The hollow cast base of a floor-standing robot needs a cover underneath, so that its cables cannot sag onto the floor or be pinched when the base is set down. Measured from the robot's vertical axis, with x to the rear, the cables run from clamps at x = 478, y = −115 and +105 to a 118 mm hole at the origin. The casting offers M6 threads at (−40, ±250) and (478, ±58), all in faces 10 mm above the floor, and nothing may touch the floor. Round pillars of 27 mm radius come down at (257, ±306) and (328, ±229). The cover carries only sagging cables, in a dusty shop with splashes; 1,500 are needed a year.

A flat sheet is enough, since it carries only cables and all four threads lie in one plane. I cut it by laser from 3.04 mm mild steel and paint it; there is nothing to bend.

With its top at 10 mm, its underside is about 7 mm above the floor, which leaves room for low button heads.

The outline follows the threads: 532 mm wide at the front pair, 292 mm at the rear. A rectangle of the full width would run into the pillars at (328, ±229). The tapered sides pass them with about 15 mm to spare and still cover both cable runs and the central hole. The corners are rounded to 12 mm. The four holes are 7 mm for M6, which takes up the scatter of threads more than half a metre apart.

The part in CadQuery (millimetres):

```python
"""Bottom plate."""

import cadquery as cq

SHEET = 3.04
TRUNK_X = 478
BOTTOM_SCREWS = [(-40, -250), (-40, 250), (TRUNK_X, -58), (TRUNK_X, 58)]

result = (
    cq.Workplane("XY")
    .polyline([(-90, -266), (-10, -266), (494, -146), (494, 146), (-10, 266), (-90, 266)])
    .close()
    .extrude(SHEET)
    .edges("|Z")
    .fillet(12)
    .faces(">Z")
    .workplane(origin=(0, 0, 0))
    .pushPoints(BOTTOM_SCREWS)
    .hole(7)
)
```
